This cover closes a micro servo's gears, holds the output's upper bearing and mounts the servo. Datum: middle of the base, x along the case, z up.

- Middle case: joint at z 16, 24 × 12 mm outline; its 21.8 × 9.8 mm spigot, the corners cut away to 1.55 mm round the case screws, ends at z 16.5.
- Output axis, x -6.1: ball bearing 8 mm outside, z 23.7 to 25.7, loaded with 123 N sideways; 5 mm shaft through it. A 30° lug, radius 4.85 mm, top at z 23.6, points to -x at neutral and must stop at ±90° (0.34 N m).
- Gear pin, 1.25 mm, x -0.3, upper end z 24.2; its gears need a ceiling at z 22.6.
- Wheels up to 9.7 mm across turn on both axes.
- Four 1.2 mm case screws at x ±10.7, y ±4.7 reach z 19.8.
- Tray face at z 16, two 2 mm screws 28.2 mm apart.
- An arm turns above z 26.6.
- Glued label, 6.1 × 9.2 mm (x by y), 0.1 mm thick, centred at x 7.3, its top flush at z 21.4.

60,000 a year.

The cover has to be a bearing housing, a gear ceiling and a mounting flange at once, so I mould it in PA6-GF30 and bore only the bearing seat and the pin's hole.

The seat is 7.96 mm for the 8 mm ring, a press fit. Its floor is relieved inside 7 mm, so that it bears on the outer ring only. The collar above ends at z 26.3, 0.3 mm under the arm.

A tower round the output runs out into a nose over the gear pin. The nose is cored, which leaves a wall round the bearing and a boss round the pin. The lug swings in a track whose two ends are the stops; they overlap it by 0.75 mm radially and 1 mm in height.

The tabs are 1.5 mm thick, with their undersides at the joint. A 1 mm slot opens each 2 mm hole to the tip. The case screws form their threads in 1 mm blind holes.

CAD program (build123d, mm):

```python
"""Top cover. stock is what the mould leaves a side in the bearing seat and the pin's hole, which are then bored."""

import math
from build123d import *

CASE_L, CASE_W, CASE_H = 24, 12, 26.3
CORNER_R = 0.8
EDGE_R = 0.4
UPPER_SEAM = 16
LOW_DECK, HIGH_DECK, TOWER_TOP = 21.4, 23.4, 25.2
TOWER_R, COVER_DRAFT = 5.9, 1.5
NOSE_X, NOSE_ANGLE, NOSE_R = 2.9, 20, 2
COLLAR_D, COLLAR_DRAFT, COLLAR_FOOT_R, SHAFT_HOLE_D = 10.1, 12, 0.3, 5.3
WALL, TOWER_WALL, DRAFT, LEAD_IN, INSIDE_R = 1, 1.15, 0.5, 0.15, 0.3
END_ROOM = 0.2
FILM = 0.1
LABEL_X, LABEL_L, LABEL_W, LABEL_R, LABEL_MARGIN = 7.3, 6.1, 9.2, 0.5, 0.3
TAB_SPAN, TAB_TIP_W, TAB_T, TAB_R = 32, 10.4, 1.5, 0.5
TAB_ROOT_R, TAB_EDGE_R = 0.3, 0.2
MOUNT_PITCH, MOUNT_HOLE_D, MOUNT_SLOT_W = 28.2, 2, 1
SCREW_PITCH_X, SCREW_PITCH_Y = 21.4, 9.4
SCREW_PILOT_D = 1
BOSS_R = 1.45
FIRST_PINION = (0.2, 11, 0.4, 0.9, 0)
WHEEL = (0.2, 47, -0.4, 1, 0.04)
OUTPUT_X = -6.1
PIN_X = OUTPUT_X + WHEEL[0] * (WHEEL[1] + FIRST_PINION[1]) / 2
END_PLAY = 0.05
WHEEL_ROOM_D = 10.1
PIN_PAD_TOP = 16.25
FIRST_L = 2
THIRD_L = 4.15
FIRST_Z = PIN_PAD_TOP + END_PLAY
THIRD_Z = FIRST_Z + FIRST_L + END_PLAY
NOSE_CEILING = THIRD_Z + THIRD_L + 2 * END_PLAY
PIN_D, PIN_L, PIN_Z, PIN_BOSS_D = 1.25, 10, 14.2, 2.8
BEARING_D = 8
BEARING_W = 2
BEARING_Z = 23.7
BEARING_SEAT_D = 7.96
SEAT_ENTRY_D = 8.2
RELIEF_D = 7
BEARING_RELIEF = 0.1
STOP_LUG_ANGLE = 30
STOP_TRAVEL = 90
STOP_SECTOR = 360 - 2 * STOP_TRAVEL - STOP_LUG_ANGLE
RIB_W = 0.8
SCREW_PLACES = [(sx * SCREW_PITCH_X / 2, sy * SCREW_PITCH_Y / 2) for sx in (-1, 1) for sy in (-1, 1)]
ON_BASE = (Align.CENTER, Align.CENTER, Align.MIN)


def level(z):
    return Plane.XY.offset(z)


def edges_at(shape, z):
    """The edges that lie flat at that height."""
    return ShapeList(e for e in shape.edges() if all(abs(e.position_at(t).Z - z) < 1e-4 for t in (0, 0.5, 1)))


def rims_at(shape, z, diameter):
    """The circles of that diameter at that height."""
    return [e for e in edges_at(shape, z).filter_by(GeomType.CIRCLE) if abs(2 * e.radius - diameter) < 0.01]


def drafted(outline, start, end, angle=DRAFT):
    """The outline at height start, carried to height end with its sides leaning in."""
    prisms = []
    for face in outline.faces():
        with BuildPart() as prism:
            extrude(level(start) * face, abs(end - start), dir=(0, 0, end - start))
            draft([f for f in prism.faces() if abs(f.normal_at().Z) < 0.5], Plane(origin=(0, 0, start), z_dir=(0, 0, end - start)), angle)
        prisms.append(prism.solid())
    return Part(prisms)


def rectangles(length, width, *places, radius=0.0):
    with BuildSketch() as sketch:
        with Locations(*places):
            RectangleRounded(length, width, radius) if radius else Rectangle(length, width)
    return sketch.sketch


def circles(diameter, *places):
    with BuildSketch() as sketch:
        with Locations(*places):
            Circle(diameter / 2)
    return sketch.sketch


def case_outline():
    return rectangles(CASE_L, CASE_W, (0, 0), radius=CORNER_R)


def corner_patches(radius):
    """The four corners of the case, each rounded about its screw."""
    return rectangles(4 * radius, 4 * radius, *[(x + math.copysign(radius, x), y + math.copysign(radius, y)) for x, y in SCREW_PLACES], radius=radius)


def room_outline(inset=0.0):
    """The inside of the case, between its walls and screw bosses."""
    with BuildSketch() as outline:
        Rectangle(CASE_L - 2 * (WALL + inset), CASE_W - 2 * (WALL + inset))
        add(corner_patches(BOSS_R + inset), mode=Mode.SUBTRACT)
    return outline.sketch


def room(start, end, angle=DRAFT):
    """The room that a core forms from a seam to a floor or ceiling, rounded there."""
    with BuildPart() as core:
        add(drafted(room_outline(), start, end, angle))
        fillet(edges_at(core, end), INSIDE_R)
    return core.part


def tower_outline(inset=0.0):
    """A circle about the output, drawn out to a blunt nose over the gear pin."""
    slant, radius, nose_x = math.radians(NOSE_ANGLE), TOWER_R - inset, NOSE_X - inset
    x, y = OUTPUT_X + radius * math.sin(slant), radius * math.cos(slant)
    nose_y = y - (nose_x - x) * math.tan(slant)
    with BuildSketch() as outline:
        with BuildLine():
            ThreePointArc((x, y), (OUTPUT_X - radius, 0), (x, -y))
            Polyline((x, -y), (nose_x, -nose_y), (nose_x, nose_y), (x, y))
        make_face()
        fillet(outline.vertices().group_by(Axis.X)[-1], NOSE_R - inset)
    return outline.sketch


def tab_outline():
    root_x = CASE_L / 2 - CORNER_R
    half = [(TAB_SPAN / 2, -TAB_TIP_W / 2), (TAB_SPAN / 2, TAB_TIP_W / 2), (root_x, CASE_W / 2), (-root_x, CASE_W / 2)]
    with BuildSketch() as outline:
        Polygon(*half, *[(-x, -y) for x, y in half], align=None)
        fillet([v for v in outline.vertices() if abs(v.X) > CASE_L / 2], TAB_R)
    return outline.sketch


def keyhole_outline():
    with BuildSketch() as outline:
        add(circles(MOUNT_HOLE_D, (-MOUNT_PITCH / 2, 0), (MOUNT_PITCH / 2, 0)))
        add(rectangles(TAB_SPAN - MOUNT_PITCH, MOUNT_SLOT_W, (-TAB_SPAN / 2, 0), (TAB_SPAN / 2, 0)))
    return outline.sketch


def sector(diameter, angle):
    """A slice of a circle, even about +X."""
    with BuildSketch() as outline:
        Circle(diameter / 2)
        Polygon((0, 0), *[(2 * diameter * math.cos(a), 2 * diameter * math.sin(a)) for a in map(math.radians, (-angle / 2, angle / 2))], align=None, mode=Mode.INTERSECT)
    return outline.sketch


def stop_track():
    """The room in which the output gear's lug swings; its two ends are the stops."""
    with BuildPart() as track:
        add(drafted(circles(WHEEL_ROOM_D, (OUTPUT_X, 0)), UPPER_SEAM, BEARING_Z + BEARING_RELIEF))
        extrude(level(NOSE_CEILING) * Pos(OUTPUT_X, 0) * sector(2 * CASE_W, STOP_SECTOR), CASE_H - NOSE_CEILING, mode=Mode.SUBTRACT)
    return track.part


def nose_pocket_outline():
    """Coring of the nose, round the bearing's wall and the pin's boss."""
    with BuildSketch() as outline:
        add(tower_outline(TOWER_WALL + 2 * END_PLAY))
        add(circles(BEARING_D + 2 * RIB_W, (OUTPUT_X, 0)), mode=Mode.SUBTRACT)
        add(circles(PIN_BOSS_D - EDGE_R, (PIN_X, 0)), mode=Mode.SUBTRACT)
        fillet([v for v in outline.vertices() if v.X < PIN_X], EDGE_R)
    return outline.sketch


def tower_on(deck_z, rounded_at):
    """The tower on a wide slab whose top is that deck, its foot or its top rounded."""
    with BuildPart() as tower:
        with Locations((0, 0, UPPER_SEAM)):
            Box(2 * CASE_L, 2 * CASE_W, deck_z - UPPER_SEAM, align=ON_BASE)
        add(drafted(tower_outline(), LOW_DECK - WALL, TOWER_TOP, COVER_DRAFT))
        fillet([e for e in edges_at(tower, rounded_at) if abs(e.center().Y) < CASE_W / 2 and abs(e.center().X) < CASE_L], EDGE_R)
    return tower.part


stock = 0.0

seat_r, pin_d, seat_top = BEARING_SEAT_D / 2 - stock, PIN_D - 2 * stock, BEARING_Z + BEARING_W - 3 * stock
tab_top = UPPER_SEAM + TAB_T
with BuildPart() as cover:
    # Two decks with the tower between them, which runs into the walls
    add(tower_on(HIGH_DECK, HIGH_DECK))
    split(bisect_by=Plane.YZ.offset(OUTPUT_X), keep=Keep.BOTTOM)
    add(tower_on(LOW_DECK, LOW_DECK))
    add(drafted(case_outline(), UPPER_SEAM, CASE_H, COVER_DRAFT), mode=Mode.INTERSECT)
    for deck_z in (LOW_DECK, HIGH_DECK):
        fillet([e for e in edges_at(cover, deck_z) if abs(e.center().X) > CASE_L / 2 - WALL], EDGE_R)
    add(tower_on(TOWER_TOP - WALL, TOWER_TOP), mode=Mode.INTERSECT)
    # Collar over the bearing
    add(drafted(circles(COLLAR_D, (OUTPUT_X, 0)), TOWER_TOP, CASE_H, COLLAR_DRAFT))
    fillet(edges_at(cover, CASE_H), EDGE_R)
    fillet(rims_at(cover, TOWER_TOP, COLLAR_D), COLLAR_FOOT_R)
    # Mounting tabs
    with BuildPart() as tabs:
        add(drafted(tab_outline(), UPPER_SEAM, tab_top, COVER_DRAFT))
        fillet(edges_at(tabs, tab_top), TAB_EDGE_R)
    fillet([e for e in edges_at(cover, tab_top) if abs(e.center().Y) < 1 and abs(e.center().X) < MOUNT_PITCH / 2], TAB_ROOT_R)
    extrude(level(UPPER_SEAM) * keyhole_outline(), TAB_T, mode=Mode.SUBTRACT)
    # Label recess
    extrude(level(LOW_DECK) * rectangles(LABEL_L + 2 * LABEL_MARGIN, LABEL_W + 2 * LABEL_MARGIN, (LABEL_X, 0), radius=LABEL_R), -FILM, mode=Mode.SUBTRACT)
    # Gear room
    add(room(UPPER_SEAM, LOW_DECK - WALL, COVER_DRAFT), mode=Mode.SUBTRACT)
    add(room(UPPER_SEAM, HIGH_DECK - WALL, COVER_DRAFT).split(Plane.YZ.offset(OUTPUT_X - WALL), Keep.BOTTOM), mode=Mode.SUBTRACT)
    add(drafted(tower_outline(TOWER_WALL), LOW_DECK - WALL, NOSE_CEILING, COVER_DRAFT), mode=Mode.SUBTRACT)
    add(drafted(nose_pocket_outline(), NOSE_CEILING, TOWER_TOP - WALL), mode=Mode.SUBTRACT)
    add(stop_track(), mode=Mode.SUBTRACT)
    # Bearing seat, with a free way past the stops and a lead-in all round; its floor bears on the outer ring only
    with Locations((OUTPUT_X, 0, NOSE_CEILING)):
        Cylinder(SEAT_ENTRY_D / 2, BEARING_Z + BEARING_RELIEF - NOSE_CEILING, align=ON_BASE, mode=Mode.SUBTRACT)
        Cylinder(seat_r, seat_top - NOSE_CEILING, align=ON_BASE, mode=Mode.SUBTRACT)
        Cylinder(RELIEF_D / 2, seat_top + BEARING_RELIEF - NOSE_CEILING, align=ON_BASE, mode=Mode.SUBTRACT)
        Cylinder(SHAFT_HOLE_D / 2, CASE_H, align=ON_BASE, mode=Mode.SUBTRACT)
    with Locations((OUTPUT_X, 0, BEARING_Z + BEARING_RELIEF)):
        Cone(SEAT_ENTRY_D / 2, seat_r, 2 * (SEAT_ENTRY_D / 2 - seat_r), align=ON_BASE, mode=Mode.SUBTRACT)
    # Blind holes for the gear pin and the case screws
    extrude(level(NOSE_CEILING) * circles(pin_d, (PIN_X, 0)), PIN_Z + PIN_L + END_ROOM - NOSE_CEILING, mode=Mode.SUBTRACT)
    for deck_z, places in ((HIGH_DECK, SCREW_PLACES[:2]), (LOW_DECK, SCREW_PLACES[2:])):
        extrude(level(UPPER_SEAM) * circles(SCREW_PILOT_D, *places), deck_z - WALL - UPPER_SEAM, mode=Mode.SUBTRACT)
    chamfer(rims_at(cover, NOSE_CEILING, pin_d), LEAD_IN + stock)
    chamfer(rims_at(cover, UPPER_SEAM, SCREW_PILOT_D), LEAD_IN)

result = cover.part
```
